The barrel of a steered knife fits a machine's 22 H7 bore from above, to 80 mm, and carries everything that turns. It is swapped often. Heights are from its lower end.

**Outside:** a collar (bore 22) from 80 to 93, located by a cone-point M3 screw at 83.5. A ring seats on a shoulder at 102.5. Above it stand two bearings of 17 mm bore, at 106.5 to 111.5 and 116 to 121, then an M17 x 1 nut to 127.

**Inside:** a nose with a 16 mm spigot, 24.5 long, held by a countersunk M3 screw at 10.8, opposite the collar's screw. A flanged bush, 8 mm outside and 8 long, has its 11 x 1 flange on top, at 98.7. A sleeve 12 mm across slides and needs room from 99.7 up.

The bearings pass on a bending moment of 1 N m. Steering torque is 0.1 N m. 300 a year.

Frequent swaps in the machine's bore call for a hard skin, while the loads are small: 6061, turned and hard anodised. The coat adds about 0.025 mm on the diameter, so the body is turned to between 21.955 and 21.968 to finish at 22 g6. The last 4 mm taper by 0.6 to find the bore. Only the outside up to the shoulder is coated. The bearing seats, the thread and all bores are drawn at finished size and must be masked: a coat would bring the seats to 17.025 under bearings of 17 mm bore, and take 0.025 from the pilot, where the nose has 0.02 of play.

Above the shoulder the barrel is 17 mm outside and 13 inside, which gives the 12 mm sleeve 0.5 a side. The 2 mm wall sees 1,000/317 = 3 MPa from the bending moment. At the thread's relief 1.25 mm is left.

A web holds the bush over 7 mm under its flange. Below it the bore is 14 mm, and the last 25 mm are a 16 mm pilot for the nose.

A dimple for the collar's screw and a countersunk hole on the opposite side fix collar and nose to each other's direction. The M3 head sinks below the surface, clear of the machine's bore. Pilot and bush seat are finished in one chucking, so the slide runs true.

The model, in FreeCAD:

```python
"""Barrel, with its lower end at z = 0.

Constants ending in _Z count from 29 mm below that end, at the sole of a lowered cap that slides on the nose.
"""

import FreeCAD as App
import Part
from FreeCAD import Vector

LEAD = 0.5  # lead-in chamfer
EDGE = 0.3  # chamfer on small pieces
M3_CLEAR = 3.4
M3_FLAT_HEAD = 6.72
STEER_BORE = 17
STEER_W = 5
SWIVEL_W = 4
BUSH_D = 8
BUSH_L = 8
BUSH_FLANGE_H = 1
CRANK_Z = 196.5
THROW = 0.8
STROKE = 2 * THROW
ROD_CENTRES = 30
WRIST_Z = CRANK_Z + THROW - ROD_CENTRES  # top dead centre
CAP_LIFT = 8  # in work; bares 7 of blade. With the cap off, a blade 45 long cuts 28 deep
CAP_TRAVEL = CAP_LIFT + 0.6  # pushed right home by hand, the cap can be twisted off
BASE_Z = 135
BASE_H = 10
BLOCK_Z = BASE_Z + BASE_H
STEER_HIGH_Z = BLOCK_Z
FORK_BELOW = 6.5
DISC_H = 0.5
DISC_COUNT = 4
STUD_L = 3.5
RING_WEB = 7.5
SWIVEL_TOP_Z = WRIST_Z - FORK_BELOW
RING_Z = SWIVEL_TOP_Z - SWIVEL_W - RING_WEB
SWIVEL_PLACES = [RING_Z - SWIVEL_W, RING_Z + RING_WEB]
DISC_Z = SWIVEL_PLACES[0] - DISC_COUNT * DISC_H
COUPLING_Z = DISC_Z - STUD_L
SLEEVE_FLOOR = 9
SLEEVE_Z = COUPLING_Z - 0.5 - SLEEVE_FLOOR
TOP_BUSH_Z = SLEEVE_Z - STROKE - 1  # the upper face of its flange
BLADE_L = 25
BLADE_Z = STROKE + 0.7  # the point stays inside the lowered cap
SEAT_L = 13
SHAFT_Z = BLADE_Z + BLADE_L - SEAT_L
CLAMP_L = 16.5
CLAMP_Z = SHAFT_Z + 1.5
KEY_Z = 46.5
KEY_H = 6
BARREL_D, BARREL_Z, BARREL_SHOULDER = 22, 29, 102.5  # 22 g6, for the host's H7 bore, which it enters with the cap twisted off
CAP_FLOOR = 2
NOSE_Z = CAP_FLOOR + CAP_TRAVEL
NOSE_PILOT, NOSE_SHOULDER, NOSE_L = 16, BARREL_Z - NOSE_Z, KEY_Z + KEY_H + 1 - NOSE_Z
WIPER_T = 2
LOW_BUSH_Z = CLAMP_Z + CLAMP_L + 1 + WIPER_T
NOSE_CEILING, KEY_FLOOR = LOW_BUSH_Z + BUSH_FLANGE_H - NOSE_Z, LOW_BUSH_Z + BUSH_L - NOSE_Z
NOSE_SCREW_Z, NOSE_SCREW_TOP = NOSE_Z + (NOSE_CEILING + KEY_FLOOR) / 2, BARREL_D / 2 - 0.6  # its countersunk head clocks the nose to the barrel
BARREL_TURNED = BARREL_D - 0.04  # the hard anodising brings it to size
BARREL_TAPER, BARREL_TAPER_L = 0.6, 4  # leads it into the host
BARREL_BORE, BARREL_TOP_BORE = 14, 13
COLLAR_Z = 109
COLLAR_SCREW = 3.5
COLLAR_DIMPLE = 1.5  # fixes the collar's height, and its notch to the blade's direction
LOCKNUT_Z = STEER_HIGH_Z + STEER_W
LOCKNUT_H = 6
BARREL_L = LOCKNUT_Z + LOCKNUT_H - BARREL_Z
BARREL_RELIEF = (15.5, LOCKNUT_Z - BARREL_Z - 0.5, LOCKNUT_Z - BARREL_Z + 1.5)
PILOT_DEPTH, WEB_TOP, WEB_BOTTOM = NOSE_L - NOSE_SHOULDER + 0.5, TOP_BUSH_Z - BUSH_FLANGE_H - BARREL_Z, TOP_BUSH_Z - BUSH_L - BARREL_Z
BARREL_OUT = [(BARREL_TURNED - BARREL_TAPER, 0, EDGE), (BARREL_TURNED - BARREL_TAPER, LEAD), (BARREL_TURNED, BARREL_TAPER_L), (BARREL_TURNED, BARREL_SHOULDER, LEAD),
              (STEER_BORE, BARREL_SHOULDER), (STEER_BORE, BARREL_L, 0.7)]
BARREL_IN = [(NOSE_PILOT, 0, LEAD), (NOSE_PILOT, PILOT_DEPTH), (BARREL_BORE, PILOT_DEPTH), (BARREL_BORE, WEB_BOTTOM - 1.1), (BUSH_D, WEB_BOTTOM),
             (BUSH_D, WEB_TOP, EDGE), (BARREL_TOP_BORE, WEB_TOP), (BARREL_TOP_BORE, BARREL_L, EDGE)]


def chamfered(outline):
    """A turned outline as (diameter, height) points, with its chamfers worked in. Both ends meet a square face."""
    points = []
    for k, (d, z, *size) in enumerate(outline):
        if not size:
            points.append((d, z))
            continue
        c = size[0]
        for step in (-1, 1):
            if 0 <= k + step < len(outline):
                d1, z1 = outline[k + step][:2]
                points.append((d, z + step * c) if d1 == d else (d + (2 * c if d1 > d else -2 * c), z))
            else:
                points.append((d - 2 * c, z))
    return points


def bore_chamfered(outline):
    """The same for a bore, whose mouths open outward."""
    return [(-d, z) for d, z in chamfered([(-d, *rest) for d, *rest in outline])]


def turned(outside, inside):
    """A turned piece, revolved from its half section."""
    outline = chamfered(outside) + bore_chamfered(inside)[::-1]
    points = [Vector(d / 2, 0, z) for d, z in outline]
    section = Part.Face(Part.makePolygon(points + points[:1]))
    return section.revolve(Vector(0, 0, 0), Vector(0, 0, 1), 360)


def groove(root, z0, z1):
    """The ring that a groove or thread relief takes away."""
    return turned([(root + 6, z0), (root + 6, z1)], [(root, z0), (root, z1)])


def dimple(origin, way, depth):
    """A 90 degree cone, down from the origin, on a face that looks the given way."""
    return Part.makeCone(0, depth, depth, origin - way * depth, way)


barrel = turned(BARREL_OUT, BARREL_IN)
barrel = barrel.cut(groove(*BARREL_RELIEF))
barrel = barrel.cut(dimple(Vector(0, -BARREL_D / 2, COLLAR_Z + COLLAR_SCREW - BARREL_Z), Vector(0, -1, 0), COLLAR_DIMPLE))
barrel = barrel.cut(dimple(Vector(0, BARREL_D / 2, NOSE_SCREW_Z - BARREL_Z), Vector(0, 1, 0), BARREL_D / 2 - NOSE_SCREW_TOP + M3_FLAT_HEAD / 2))
barrel = barrel.cut(Part.makeCylinder(M3_CLEAR / 2, BARREL_D / 2, Vector(0, 0, NOSE_SCREW_Z - BARREL_Z), Vector(0, 1, 0)))

result = barrel
Part.show(result)
```
